A light puppet's chest is a shell open at the back. Two straws run through it from front to back, and something must close the opening and tie their rear ends together.

Requirements, with the origin on the spine's axis at mid-chest, x towards the hips and z towards the front:
- The straws are 7.2 mm in diameter. At z = -15 they pass x = 1.7, y = ±13.6, and their rear ends are at z = -17.
- Each leans 15 degrees from z, so that the two stand closer together at the back.
- The shell's side walls are 50 mm apart inside, and the shell runs from x = -18 to +15.5.
- Other chest parts reach back to z = -13.3.
- The figure lies on this part: up to 0.3 N.
- Removable by hand, no adhesive.
- Quantity: 50 a year.

This only has to span two straws and carry 0.3 N, so a flat piece of 2 mm white EVA foam is enough. It is cut by hand and needs no forming.

The two holes are made with a 6.35 mm punch, 0.85 mm under the straws. They are punched square to the sheet. The straws come through at 15 degrees, and the soft foam gives way to them. Because the straws lean towards each other, the plate can't slide straight off their ends without straining its holes, which helps to keep it on.

At 44 mm wide it leaves 3 mm to each side wall, so it doesn't push the shell open. Its 28 mm length stays inside the shell at both ends. With its front face at z = -14 it clears the parts before it by 0.7 mm, and the straws end about 1 mm behind it. The corners have a 4 mm radius.

CAD program (CadQuery, mm):

```python
"""Back plate. Its front face is drawn on z = 0; in the chest that face lies at z = -14."""

from math import cos, radians, sin, tan
import cadquery as cq

FOAM = 2  # closed-cell EVA craft foam
PIN_HOLE = 6.35
PIN_M = 25
CROSS = 7.3  # between the axes of two straws that cross
CHEST_CROWN = 8
CHEST_LAND = 5
CHEST_SLOPE = 15
CHEST_ROOF_R = 20
CHEST_PIN_Y, CHEST_PIN_PROUD = 19, 2
STRAW_SPACING = 18  # between two other straws, which run from side to side through the chest at x = -9 and x = 9
CHEST_PIN_X = STRAW_SPACING / 2 - CROSS  # the two straws that this plate ties pass beside the one at x = 9
BACK_Z, BACK_SIZE = -14, (28, 44)


def pairs(*spots):
    return [(x, side * y) for x, y in spots for side in (1, -1)]


slope = radians(CHEST_SLOPE)
roof_y = CHEST_LAND + (CHEST_ROOF_R + FOAM) * sin(slope)
roof_z = CHEST_CROWN - (CHEST_ROOF_R + FOAM) * (1 - cos(slope))
pin_depth = PIN_M / 2 - CHEST_PIN_PROUD
pin_y = CHEST_PIN_Y - pin_depth * sin(slope)
pin_z = roof_z - (CHEST_PIN_Y - roof_y) * tan(slope) - pin_depth * cos(slope)
hole_y = pin_y - (pin_z - BACK_Z + FOAM / 2) * tan(slope)

result = (
    cq.Workplane("XY")
    .rect(*BACK_SIZE)
    .extrude(-FOAM)
    .edges("|Z")
    .fillet(4)
    .faces(">Z")
    .workplane(origin=(0, 0, 0))
    .pushPoints(pairs((CHEST_PIN_X, hole_y)))
    .hole(PIN_HOLE)
)
```
